- The inside of a plotter's base board, between two 0.4 mm paper faces; 14.8 mm over all. It carries a turntable and its motor, and must be light.
- Datum: the table's axis; x to the right, y to the back.
- Motor: 42.3 mm square, upright at (-294.6, 15), lead leaving to the left. A collar on top, 100 mm across, continues its socket to 29 mm deep, and lets the lead out through its left side.
- Belt pull on the motor: 26 N toward the table, 32 mm above the socket's mid-depth.
- Bolt heads, 13 mm across, lie sunk at (0, 0) and at x = -55, where one slides from y = -31 to 8.
- Four roller posts at 129.5 mm radius, at 35, 145, 215 and 325°, have tenons 16 mm (tangential) x 10 x 13.8 mm.
- The machine's legs leave 719 mm between them. Sheets are 600 x 300 mm at most.
- One a year, indoors.

Solid card of this size would weigh about 1.2 kg, so I cut most of it away. The core is 14 mm of card, 550 x 230 mm, laser-cut into hexagonal cells on 30 mm pitch with 0.8 mm walls. A laser won't leave such thin walls sound through 14 mm of card at one go, since the cut tapers and chars. So the core is split into seven layers of 2 mm card, each cut to the same outline, and these are glued in a stack with their tenon holes in line. The model below is one layer, 2 mm thick; seven are cut. The paper faces make it a stiff panel.

Card stays solid where something bears on it: 4 mm round the motor's socket and the bolt pockets, and a 36 x 20 mm land round each tenon. The socket is 42.4 mm square, with a 9 mm channel to the left for the lead. Belt pull tilts the motor with 26 × 32 = 830 N mm, and over a socket 42.4 wide and 29 deep that presses the wall with less than 0.2 MPa.

The pockets are 13.2 mm wide, one round and one a slot for the sliding bolt. Tenon holes have 0.2 mm of play for glue. Small open cells run along the outer edges.

The part in FreeCAD (millimetres):

```python
"""Base core: one of the seven equal layers that are glued up into it."""

import math
import FreeCAD as App
import Part
from FreeCAD import Vector

T = 3
LINER = 0.4  # paper face of the honeycomb board
CORE_PLY = 2  # in layers, since the laser leaves no wall so thin sound through the whole
CORE_LAYERS = 7
CORE = CORE_LAYERS * CORE_PLY
BOARD = CORE + 2 * LINER
CELL = 30  # pitch of the inner cells, coarser than in bought board
CELL_WALL = 0.8
CELL_LEAST = 10  # the narrowest cell that the laser cuts
EDGE_PITCH = 7  # open cells along a cut edge
EDGE_MOUTH = 6
EDGE_FLOOR = 4.6
EDGE_DEPTH = 3
EDGE_END = 6  # left plain at a corner
RIM = EDGE_DEPTH + CELL_WALL
ACRYLIC = 3
PLAY = 0.1  # of a tab or a motor in card, which gives
FIT = 0.2  # of a glued plywood tenon or a bolt head in this core
STAGE_L = 550
STAGE_X0 = BOARD
STAGE_X1 = STAGE_X0 + STAGE_L
BAY = 54  # clear length of an end bay
CROSS = 2 * T + BAY  # from the stage's end to a cross wall
BUSH_FLANGE_T = 1.2
MOTOR_S = 42.3  # NEMA 17
FAR_X = STAGE_X1 - CROSS - 2 * T  # the bushings meet the far wall here, which is the zero of the axis
CARRIAGE = 100
FACE_Y = -41
EYE_OUT = 9  # from the holder to the pencil's axis
PENCIL_Y = FACE_Y - ACRYLIC - EYE_OUT
TABLE_X = FAR_X - BUSH_FLANGE_T - CARRIAGE / 2  # the loose base is set with its pivot under the point, the carriage being at its zero
TABLE_Y = PENCIL_Y
BASE_W = 230
BASE_L = 550  # to the right from BASE_X0
BASE_X0 = 51 - TABLE_X
BASE_Y = -38 - TABLE_Y  # from the pivot to the middle of the base
MOTOR_AT = Vector(153 - TABLE_X, BASE_Y, 0)
COLLAR_D = 100
LEAD_WAY = 9
MOTOR_SEAT = MOTOR_S + PLAY  # one square socket through collar and base takes torque and belt pull; hot glue fills the play
SOCKET_WALL = 4  # solid core round it
ROLLER = (5, 16, 5, 8.5)  # 625 as pivot, idler and roller: bore, outside, width, inner ring
WASHERS = {3: (3.2, 7, 0.5), 5: (5.3, 10, 1)}  # ISO 7089
BOLT_HEAD = (13, 3)
IDLER_AT = (-55, 1.5)  # pushed in until each run of the belt pulls with 13 N, and clamped there
IDLER_FROM = -31  # the ends of its slot: the belt goes from 9.5 slack to 6 longer
IDLER_TO = 8
TRACK_R = 138
POST_ANGLES = (35, 145, 215, 325)
POST_T = 10
ROLLER_AT = POST_T + WASHERS[5][2]
POST_R = TRACK_R - ROLLER_AT - ROLLER[2] / 2
POST_TENON = 16
POST_LAND = (36, 20)

ORIGIN = Vector(0, 0, 0)
UP = Vector(0, 0, 1)
OPEN_UPWARD = (Vector(-392, -7.5, 0), Vector(148.8, -7.5, 0), Vector(148.8, -37.5, 0))  # narrow cells midway between two neighbours that open into the one at +y


def polygon(points):
    corners = [Vector(x, y, 0) for x, y in points]
    return Part.Face(Part.makePolygon(corners + corners[:1]))


def rectangle(length, width, x=0, y=0):
    """A rectangle with its middle at x, y."""
    return Part.makePlane(length, width, Vector(x - length / 2, y - width / 2, 0))


def distance(shape, point):
    return shape.distToShape(Part.Vertex(point))[0]


def largest_face(shape):
    return max(shape.Faces, key=lambda face: face.Area)


def inner_cells(room, thickness):
    """Hexagonal cells, cut off at the rim of the room. One that is left too narrow to cut opens into its neighbour."""
    box, rim = room.BoundBox, Part.Compound(room.Edges)
    side = (CELL - CELL_WALL) / math.sqrt(3)
    hexagon = polygon([(side * math.cos(k * math.pi / 3), side * math.sin(k * math.pi / 3)) for k in range(6)])
    party_wall = rectangle(CELL_WALL, side)

    columns = int(box.XLength / CELL / math.cos(math.pi / 6)) + 3
    rows = int(box.YLength / CELL) + 3
    spots = []
    for first in (0, 1):
        for column in range(first, columns, 2):
            for row in range(rows):
                x = (column - (columns - 1) / 2) * CELL * math.cos(math.pi / 6)
                y = (row + first / 2 - (rows - 0.5) / 2) * CELL  # every other column is half a cell higher
                spots.append(Vector(x, y, 0))

    wide, narrow = [], []
    for spot in spots:
        middle = box.Center + spot
        whole = hexagon.translated(middle)
        if distance(rim, middle) > CELL / math.sqrt(3):
            if distance(room, middle) < 1e-6:
                wide.append((middle, [whole]))
            continue
        cut = whole.common(room)
        if cut.Faces:
            cell = largest_face(cut)
            center = cell.CenterOfMass
            fits = distance(cell, center) < 1e-6 and distance(cell.OuterWire, center) > CELL_LEAST / 2
            (wide if fits else narrow).append((middle, [cell]))

    for middle, (cell,) in narrow:
        center = cell.CenterOfMass
        if any((center - place).Length < 1 for place in OPEN_UPWARD):
            center = center + Vector(0, PLAY, 0)
        other, parts = min(wide, key=lambda neighbour: (neighbour[0] - center).Length)
        way = other - middle
        if way.Length < CELL + PLAY:
            wall = party_wall.rotated(ORIGIN, UP, math.degrees(math.atan2(way.y, way.x)))
            gap = wall.translated((middle + other) / 2).common(room)
            if gap.Faces:
                parts += [cell, *gap.Faces]

    cells = []
    for _, parts in wide:
        solids = [part.extrude(UP * thickness) for part in parts]
        if len(solids) > 1:
            joined = solids[0].fuse(solids[1:]).removeSplitter()
            cells.append(max(joined.Solids, key=lambda solid: solid.Volume))
        else:
            cells.append(solids[0])
    return cells


def edge_cells(edges, thickness):
    """The row of cells that a cut lays open along these edges."""
    mouth, floor = EDGE_MOUTH / 2, EDGE_FLOOR / 2
    cell = polygon([(-floor, -EDGE_DEPTH), (floor, -EDGE_DEPTH), (mouth, 0), (floor, EDGE_DEPTH), (-floor, EDGE_DEPTH), (-mouth, 0)])
    cell = cell.extrude(UP * thickness)
    cells = []
    for edge in edges:
        start, end = [vertex.Point for vertex in edge.Vertexes]
        way = end - start
        turned = cell.rotated(ORIGIN, UP, math.degrees(math.atan2(way.y, way.x)))
        count = int((edge.Length - 2 * EDGE_END) / EDGE_PITCH)
        for k in range(count):
            along = 0.5 + (k - (count - 1) / 2) * EDGE_PITCH / edge.Length
            cells.append(turned.translated(start + way * along))
    return cells


def idler_slot(width):
    return rectangle(width, IDLER_TO - IDLER_FROM + width, IDLER_AT[0], (IDLER_FROM + IDLER_TO) / 2)


def motor_cutout(lead_way, more=0):
    """The motor's socket, and the way out for its lead toward -x."""
    seat = MOTOR_SEAT / 2 + more
    way = LEAD_WAY / 2 + more
    end = lead_way + more
    return polygon([(seat, -seat), (seat, seat), (-seat, seat), (-seat, way), (-end, way), (-end, -way), (-seat, -way), (-seat, -seat)])


def base_plan(inset=0):
    return rectangle(BASE_L - 2 * inset, BASE_W - 2 * inset, BASE_X0 + BASE_L / 2, BASE_Y)


def base_less(plan, wall, round_posts):
    """The heads of the two bolts lie in pockets, which locate the plywood plate on top that the bolts stand in."""
    pocket = BOLT_HEAD[0] + FIT + 2 * wall
    cutouts = [
        motor_cutout(COLLAR_D / 2 - 1, wall).translated(MOTOR_AT),
        Part.Face(Part.Wire(Part.makeCircle(pocket / 2))),
        idler_slot(pocket),
    ]
    post = rectangle(round_posts[1], round_posts[0], POST_R + POST_T / 2, 0)
    cutouts += [post.rotated(ORIGIN, UP, angle) for angle in POST_ANGLES]
    return largest_face(plan.cut(cutouts))


def base_outline():
    return base_less(base_plan(), 0, (POST_TENON + FIT, POST_T + FIT))


outline = base_outline()
room = base_less(base_plan(RIM), SOCKET_WALL, POST_LAND)
cut_edges = base_plan().Edges
thickness = CORE_PLY

core = outline.extrude(UP * thickness)
core = core.cut(inner_cells(room, thickness) + edge_cells(cut_edges, thickness))

result = core
Part.show(result)
```
